Between the shoulder joint of a robot arm and its upper arm tube we need a connecting piece. Take z = 0 at the end face of the shoulder's neck, z up the arm.

Below: the neck is a socket Ø164, 12.5 deep, Ø177 outside. Its 20 radial M5 × 16 countersunk screws lie at z = -7, the first at 9°; a 6 mm slot at 0° takes a key pin at z = -6. Above: the tube starts at z = 10, bore Ø128. Twelve radial M5 screws enter it at z = 25, the first at 15°, and a 5 mm key pin sits at 0°, z = 16.5. Around it: a plastic sleeve, bore Ø181, with M3 screws at z = 5 at 60°, 120° and 180°, and a key 2 wide and 3 deep at 0°.

Cables pass through the middle. Bending reaches 550 N m. Yearly need: 200.

Two spigots on one axis carry the bending, so I turn them from 6061 hollow bar; the threads and pin holes follow in a jig.

The lower spigot is Ø163.94 and 12 mm long, which stops it 0.5 mm short of the socket's floor: the rim, not the spigot's end, bears on the neck. Its bore is Ø136, so the 14 mm wall holds blind M5 threads. The upper spigot is Ø127.9 and 30 mm long. With a Ø112 bore it keeps 8 mm of wall, threaded right through. The most loaded of its twelve screws sees about 2 × 550 / (12 × 0.064) = 1430 N.

The rim between them is 10 mm thick and Ø179.8, just inside the sleeve. It holds the three M3 threads and a notch, 3 mm wide and 4 mm deep, for the sleeve's key.

CAD program (FreeCAD, mm):

```python
"""Arm root."""

from math import radians, sqrt, tan

import FreeCAD as App
import Part
from FreeCAD import Vector

NECK_PLAY = 0.06
WIDE_PLAY = 0.1
LEAD_IN, EDGE = 0.5, 0.3
PITCH = {2: 0.4, 2.5: 0.45, 3: 0.5, 4: 0.7, 5: 0.8, 6: 1, 8: 1.25, 10: 1.5}
TAP_DRILL = {2: 1.6, 2.5: 2.05, 3: 2.5, 4: 3.3, 5: 4.2, 6: 5, 8: 6.8, 10: 8.5}
SUNK = 0.1  # countersunk heads lie so far under a round face
DRILL_POINT = 140
BAND_SEAT = 177
NECK_BORE = 164
NECK_DEPTH = 12.5
NECK_SCREWS = 20
NECK_SCREW = (5, 16)
NECK_SCREW_AT = 7
NECK_KEY = (6, 14, 5.5, 6)
ARM_KEY = (5, 10, 3.5, 6.5)
ARM_BORE = 128
SPIGOT_LENGTH = 30
ARM_SCREWS, ARM_SCREW = 12, (5, 12)
ROOT_RIM, ROOT_FLANGE, ROOT_BORE, SPIGOT_BORE = 179.8, 10, 112, 136
SLEEVE_WALL = 3
SLEEVE_SCREW = (3, 10)
SLEEVE_SCREW_ANGLES = (60, 120, 180)
SLEEVE_KEY = (2, 3)


def section(*corners):
    """Half the section of a turned piece, through corners (r, z). A third number chamfers the (square) corner, or rounds it if negative."""
    points = [Vector(c[0], 0, c[1]) for c in corners]
    edges, ends = [], []
    for i, c in enumerate(corners):
        p = points[i]
        start = end = p
        if len(c) > 2:
            size = abs(c[2])
            a = (points[i - 1] - p).normalize() * size
            b = (points[(i + 1) % len(points)] - p).normalize() * size
            start, end = p + a, p + b
            if c[2] > 0:
                edges.append(Part.LineSegment(start, end).toShape())
            else:
                edges.append(Part.Arc(start, p + (a + b) * (1 - sqrt(0.5)), end).toShape())
        ends.append((start, end))
    for i in range(len(ends)):
        edges.append(Part.LineSegment(ends[i - 1][1], ends[i][0]).toShape())
    return Part.Face(Part.Wire(Part.sortEdges(edges)[0]))


def turned(half):
    return half.revolve(Vector(0, 0, 0), Vector(0, 0, 1), 360)


def round_about(d, count, z, start=0):
    """Places round a cylinder, looking outward."""
    outward = App.Placement(Vector(d / 2, 0, z), App.Rotation(Vector(0, 1, 0), 90))
    return [App.Placement(Vector(0, 0, 0), App.Rotation(Vector(0, 0, 1), start + 360 * k / count)) * outward
            for k in range(count)]


def holes(places, d, depth, through=False, thread=0, thread_depth=0):
    """Tools for a pattern of like holes. Each place is a mouth, with z pointing out of the metal."""
    r = d / 2
    wall = [(thread / 2 or r, 0.2)]
    if thread and thread_depth < depth:
        wall += [(thread / 2, -thread_depth), (r, -thread_depth)]
    point = 0 if through else r / tan(radians(DRILL_POINT / 2))
    tool = turned(section((0, 0.2), *wall, (wall[-1][0], -depth), (0, -depth - point)))
    return [tool.transformed(at.toMatrix()) for at in places]


def tapped(m, places, grip=None, through=None):
    """Threads for a screw that reaches grip deep, or right through a wall."""
    if through:
        return holes(places, TAP_DRILL[m], through, True, m, through)
    depth = round(grip + 1.6 * PITCH[m], 1)
    return holes(places, TAP_DRILL[m], round(depth + 2 * PITCH[m], 1), False, m, depth)


def spigot_holes():
    """The threads and the key pin's hole in what a neck takes."""
    # z = 0 is the end of the neck
    places = round_about(NECK_BORE, NECK_SCREWS, -NECK_SCREW_AT, 180 / NECK_SCREWS)
    grip = NECK_SCREW[1] + SUNK - (BAND_SEAT - NECK_BORE) / 2
    return (tapped(NECK_SCREW[0], places, grip)
            + holes(round_about(NECK_BORE, 1, -NECK_KEY[3]), NECK_KEY[0], NECK_KEY[1] - NECK_KEY[2] + 1.5))


def root_section():
    rim, spigot, top = ROOT_RIM / 2, (ARM_BORE - WIDE_PLAY) / 2, ROOT_FLANGE + SPIGOT_LENGTH
    plug, foot = (NECK_BORE - NECK_PLAY) / 2, 0.5 - NECK_DEPTH
    return section((SPIGOT_BORE / 2, foot, EDGE), (plug, foot, LEAD_IN), (plug, 0), (rim, 0, EDGE),
                   (rim, ROOT_FLANGE, 1), (spigot, ROOT_FLANGE), (spigot, top, LEAD_IN), (ROOT_BORE / 2, top, LEAD_IN),
                   (ROOT_BORE / 2, 0, 1), (SPIGOT_BORE / 2, 0, -2))


def arm_places(d, z):
    return round_about(d, ARM_SCREWS, z, 180 / ARM_SCREWS)


def sleeve_places(d):
    return [round_about(d, 1, ROOT_FLANGE / 2, angle)[0] for angle in SLEEVE_SCREW_ANGLES]


def root_holes():
    return (spigot_holes()
            + tapped(ARM_SCREW[0], arm_places(ARM_BORE, ROOT_FLANGE + SPIGOT_LENGTH / 2), through=9)
            + holes(round_about(ARM_BORE, 1, ROOT_FLANGE + ARM_KEY[3]), ARM_KEY[0], 9, True)
            + tapped(SLEEVE_SCREW[0], sleeve_places(ROOT_RIM), SLEEVE_SCREW[1] - SLEEVE_WALL))


def key_notch():
    """The notch for the sleeve's key."""
    r = (SLEEVE_KEY[0] + 1) / 2
    inner = ROOT_RIM / 2 - (SLEEVE_KEY[1] + 1) + r
    outer = ROOT_RIM / 2 + SLEEVE_KEY[1] + 1
    a, b = Vector(inner, r, 0), Vector(inner, -r, 0)
    c, d = Vector(outer, -r, 0), Vector(outer, r, 0)
    outline = Part.Wire([
        Part.Arc(a, Vector(inner - r, 0, 0), b).toShape(),
        Part.LineSegment(b, c).toShape(),
        Part.LineSegment(c, d).toShape(),
        Part.LineSegment(d, a).toShape(),
    ])
    return Part.Face(outline).extrude(Vector(0, 0, ROOT_FLANGE))


def make_arm_root():
    root = turned(root_section())
    root = root.cut(root_holes())
    return root.cut(key_notch())


result = make_arm_root()
Part.show(result)
```
